A cable duct in a 19-inch rack needs a front that hides the cords and comes off by hand. It closes over two rows of springy steel fingers, 432 mm long overall. Measured forward from the duct's back face and outward from mid-height and mid-length, the seated finger lips crest at 58 mm and ±19.8 mm, between a hollow 4 mm deep and ramps that fall inward at 35° toward the front. Each row presses outward with 10 N when seated and yields at about 13 N/mm. Four end fingers have noses that stop the front at 69 mm, and tongues reaching ±21.2 mm high at 59 mm forward, from 206 to 213 mm either side of the middle; these must limit lengthwise travel to 3 mm in total. The rack unit is 44.45 mm high. Cords may push outward with 15 N, and pressing one edge on may take 80 N. We need 50,000 a year for dry indoor use.

A shallow channel in 1 mm DC01 steel fits over the fingers: a flat face with its inside at 69 mm, two shoulders sloping back at 35°, and a hook folded inward along each. The folds stand 43.65 mm apart over their outsides, inside the rack unit.

The hooks are 4 mm long, and their edges reach 0.85 mm behind the lip crests. One more millimetre would add 0.57 mm of catch, and the fingers would have to spring that much further each time. The hook's 35° slope turns the fingers' outward press into a pull toward the duct, and still lets the front come off without a release.

A 12 mm window through the fold at each end of each hook takes a tongue, with 1 mm to its outer end, so total travel is 2 mm. The window leaves a 1.7 mm strip at the hook's edge.

A progressive die cuts the windows flat, then bends hooks before shoulders. Powder coat follows.

The part in FreeCAD (millimetres):

```python
"""Cover."""

import math

import FreeCAD as App
import Part
from FreeCAD import Vector

T = 1
BEND_R = 1  # inside, all bends
SMALL_R = 0.5  # least corner of a punch
PANEL_H = 43.65
SLOTS = 16
SLOT_W = 10
FINGER_W = 16
SLOPE_ANGLE = 35  # the fingers' ramps, the cover's shoulders and hooks
DEPTH = 70
CREST_Y = 59  # the folds between shoulder and hook, PANEL_H apart over their outsides
HOOK = 4
WINDOW_L = 12
WINDOW_ON_SHOULDER = 2.5  # from the crest
WINDOW_ON_HOOK = 2.3
MID_R = BEND_R + T / 2
PITCH = FINGER_W + SLOT_W
DUCT_L = SLOTS * PITCH + FINGER_W
END_FINGER_X = SLOTS * PITCH / 2


def way(angle):
    return Vector(0, math.cos(math.radians(angle)), math.sin(math.radians(angle)))


def meet(point, angle, other, other_angle):
    """Where two lines cross, each given by a point and its angle."""
    across = way(other_angle + 90)
    return point + way(angle) * ((other - point).dot(across) / way(angle).dot(across))


def bend_corner(centre, angle, next_angle):
    """The corner between two legs that bend round a centre below them."""
    return meet(centre + way(angle + 90) * MID_R, angle, centre + way(next_angle + 90) * MID_R, next_angle)


ROOT = Vector(0, T / 2, (PANEL_H - T) / 2)
CREST = bend_corner(Vector(0, CREST_Y, ROOT.z - MID_R), SLOPE_ANGLE, -SLOPE_ANGLE)
BROW = meet(CREST, -SLOPE_ANGLE, Vector(0, DEPTH - T / 2, 0), 90)
HOOK_EDGE = CREST - way(SLOPE_ANGLE) * HOOK


def offset_line(corners, distance):
    """The corners of a line beside the given one, to its left."""
    legs = [(b - a).normalize() for a, b in zip(corners, corners[1:])]
    normals = [Vector(0, -leg.z, leg.y) for leg in legs]
    pairs = zip([normals[0]] + normals, normals + [normals[-1]])
    return [p + (m + n) * (distance / (1 + m.dot(n))) for p, (m, n) in zip(corners, pairs)]


def bent_strip(corners, length, thickness=T):
    """A strip along X, its section bent clockwise at the inner corners."""
    outside = offset_line(corners, thickness / 2)
    inside = offset_line(corners, -thickness / 2)
    section = Part.Face(Part.makePolygon(outside + inside[::-1] + outside[:1]))
    strip = section.translated(Vector(-length / 2, 0, 0)).extrude(Vector(length, 0, 0))
    for line, radius in ((outside, MID_R + thickness / 2), (inside, MID_R - thickness / 2)):
        bends = [e for e in strip.Edges if any(e.CenterOfMass.isEqual(p, 0.001) for p in line[1:-1])]
        strip = strip.makeFillet(radius, bends)
    return strip


# A window through the fold takes the tongue of an end finger, which stops the cover lengthwise
fold = [CREST - way(SLOPE_ANGLE) * WINDOW_ON_HOOK, CREST, CREST + way(-SLOPE_ANGLE) * WINDOW_ON_SHOULDER]
window = bent_strip(fold, WINDOW_L, 2 * T)
window = window.makeFillet(SMALL_R, [e for e in window.Edges if abs(e.Length - 2 * T) < 0.001])
windows = window.fuse(window.mirror(Vector(0, 0, 0), Vector(0, 0, 1)))

# Face, shoulders and hooks
upper = [HOOK_EDGE, CREST, BROW]
lower = [Vector(0, p.y, -p.z) for p in reversed(upper)]
cover = bent_strip(upper + lower, DUCT_L)
cover = cover.makeFillet(SMALL_R, [e for e in cover.Edges if abs(e.CenterOfMass.y - HOOK_EDGE.y) < 0.001])
for x in (-END_FINGER_X, END_FINGER_X):
    cover = cover.cut(windows.translated(Vector(x, 0, 0)))

result = cover
Part.show(result)
```
